- Ties the foot end of a folding stool leg to a collar on the centre tube.
- Datum: the collar pivot. The leg pivot lies 191.3 mm away. Both are 5 mm rivets on which the part turns freely.
- At the collar it sits in a 4.4 mm slot whose root is 10.5 mm from the pivot, and swings nearly 90 degrees.
- At the leg it lies between two strips 4.4 mm apart, with a 0.2 mm shim on each side. A plastic cap on the leg begins 10 mm from the pivot.
- Pull in use: up to 730 N. It may be kicked or stood on in the folded state.
- In view; damp floors.
- Needed: 60,000 a year, three to a stool.

A flat link does this job: it pulls in a straight line between two pivots. The gaps settle its thickness at 4 mm, which leaves 0.4 mm in the collar slot and just fits between the shims.

I make it 15 mm wide with fully round ends. Their 7.5 mm radius clears the slot's root by 3 mm and the leg's cap by 2.5 mm at any angle. Across the 5.1 mm holes, 9.9 × 4 mm remain, so 730 N gives 18 MPa. Mild steel is ample, and the width is there for kicks: pushed end to end, the link buckles only at about 4,400 N.

At 60,000 a year it is pierced and blanked from strip in a press. The metal round each hole is 4.9 mm wide, more than the thickness, so piercing doesn't bulge the edge. Tumbling takes off the burrs before chroming.

CAD program (CadQuery, mm):

```python
"""Brace."""

from math import cos, radians
import cadquery as cq

BAR_W, BAR_T = 15, 4
RIVET_HOLE = 5.1
PIVOT_R = 41
COLLAR_PIVOT_R = 33
LEG_RUNS = ((84, 49), (56, 33), (132, 52))  # length and slope of each run, from hub rivet to foot rivet
LEG_REACH = sum(run * cos(radians(slope)) for run, slope in LEG_RUNS)
BRACE_L = PIVOT_R + LEG_REACH - COLLAR_PIVOT_R

result = (
    cq.Workplane("XY")
    .center(BRACE_L / 2, 0)
    .slot2D(BRACE_L + BAR_W, BAR_W)
    .pushPoints([(-BRACE_L / 2, 0), (BRACE_L / 2, 0)])
    .circle(RIVET_HOLE / 2)
    .extrude(BAR_T / 2, both=True)
)
```
